Please design the chin of a robot's head, a green accent under a silver face. It is decoration, touched only by the fitter and the cleaner.

Heights are from the lowest point of the head, and distances forward are from the neck's axis. The face's edge, which the chin must meet, starts 5 mm up at 44 mm forward, climbs to 23 mm up at 60 mm forward, and reaches about 27 mm up at the front, 82 mm forward. The face is a shell 3 to 4 mm thick, and the outer surfaces should run into each other without a step. The head is hollow behind the chin, and the chin must not show an open underside to a child looking up. Three a year.

A child looks at this piece from below, so it is a small closed bowl and not just a strip of skin. The wall is 3 to 4 mm thick, equal to the face's edge, which gives the glue a full-width seam. The bottom is closed and about 4 mm thick.

The bowl is about 27 mm high and about 70 mm wide, and curves in every direction. For three a year it is sintered in PA12 nylon powder, which needs no tool and reproduces the head's surface right up to the seam. Filling and painting hide the grain.

Making the chin separate from the face lets each be sprayed in its own colour before they are joined, so the line between green and silver is a real edge and needs no masking. With no load on it, the piece has no screws, ribs or bosses.

CAD program (CadQuery, mm):

```python
"""Chin. z is the height above the floor, and the head's lowest point is at z = 1097; x = 0 is the neck's axis, and forward is -x."""

import math
import cadquery as cq

HEAD_ROWS = [(1097, -66, -50, 10, 2.2), (1103, -76, -39, 22, 2.2), (1125, -82, -20, 38, 2.3), (1150, -81, 2, 50, 2.3), (1173, -82, 40, 58, 2.3), (1192, -85, 76, 65, 2.3),
             (1215, -87, 99, 73, 2.3), (1250, -87, 109, 76, 2.3), (1275, -81, 100, 70, 2.3), (1300, -66, 83, 57, 2.3), (1317, -47, 60, 40, 2.2), (1326, -14, 28, 16, 2)]
HEAD_ROOM_ROWS = [(1101, -64, -51, 8, 2.2), (1106, -73, -41, 19, 2.2), (1126, -79, -24, 34, 2.3), (1151, -78, -3, 46, 2.3), (1174, -79, 34, 54, 2.3), (1194, -82, 71, 61, 2.3),
                  (1216, -84, 95, 69, 2.3), (1250, -84, 105, 72, 2.3), (1274, -78, 97, 66, 2.3), (1298, -63, 80, 54, 2.3), (1314, -45, 58, 37, 2.2), (1322, -14, 28, 15, 2)]
HEAD_TAPER = 0.16
CHIN_LINE = [(-120, 1080), (-44, 1080), (-44, 1102), (-60, 1120), (-120, 1130)]


def eased(rows, count):
    """Rows at even steps, on curves that pass through the given ones and never overshoot them."""
    steps = [math.hypot(b[0] - a[0], max(abs(v - u) for u, v in zip(a[1:4], b[1:4]))) for a, b in zip(rows, rows[1:])]
    rates = [[(v - u) / h for u, v in zip(a, b)] for a, b, h in zip(rows, rows[1:], steps)]
    slopes = [rates[0], *([2 * p * q / (p + q) if p * q > 0 else 0 for p, q in zip(a, b)] for a, b in zip(rates, rates[1:])), rates[-1]]
    out = []
    for i in range(count):
        s, k = i * sum(steps) / (count - 1), 0
        while k < len(steps) - 1 and s > steps[k]:
            s, k = s - steps[k], k + 1
        t, h = s / steps[k], steps[k]
        out.append([(1 + 2 * t) * (1 - t) ** 2 * a + t * (1 - t) ** 2 * h * p + t * t * (3 - 2 * t) * b + t * t * (t - 1) * h * q
                    for a, b, p, q in zip(rows[k], rows[k + 1], slopes[k], slopes[k + 1])])
    return out


def arch(depth, half, n, count=20):
    """Points (depth, across) on half a superellipse, from one side over its crown to the other."""
    out = []
    for k in range(count + 1):
        c, s = math.cos(math.pi * k / count), abs(math.sin(math.pi * k / count))
        r = (abs(c) ** n + s ** n) ** (-1 / n)
        out.append((depth * r * s, half * r * c))
    return out


def closed_spline(points):
    edge = cq.Edge.makeSpline([cq.Vector(*p) for p in points], periodic=True, parameters=list(range(len(points) + 1)))
    return cq.Wire.assembleEdges([edge])


def head_body(rows):
    """Skull, face and jaw as one solid."""
    rings = []
    for z, front, back, half, n in eased(rows, 26):
        middle = (front + back) / 2
        ring = [(middle + x, y * (1 + HEAD_TAPER * x / (back - front)), z) for x, y in arch(back - middle, half, n, count=10)[:-1] + arch(front - middle, -half, n, count=10)[:-1]]
        rings.append(closed_spline(ring[5:] + ring[:5]))
    return cq.Workplane(obj=cq.Solid.makeLoft(rings))


def side_prism(points, half=120):
    return cq.Workplane("XZ").polyline(points).close().extrude(half, both=True)


chin = (
    head_body(HEAD_ROWS)
    .intersect(side_prism(CHIN_LINE))
    .cut(head_body(HEAD_ROOM_ROWS))
)

result = chin
```
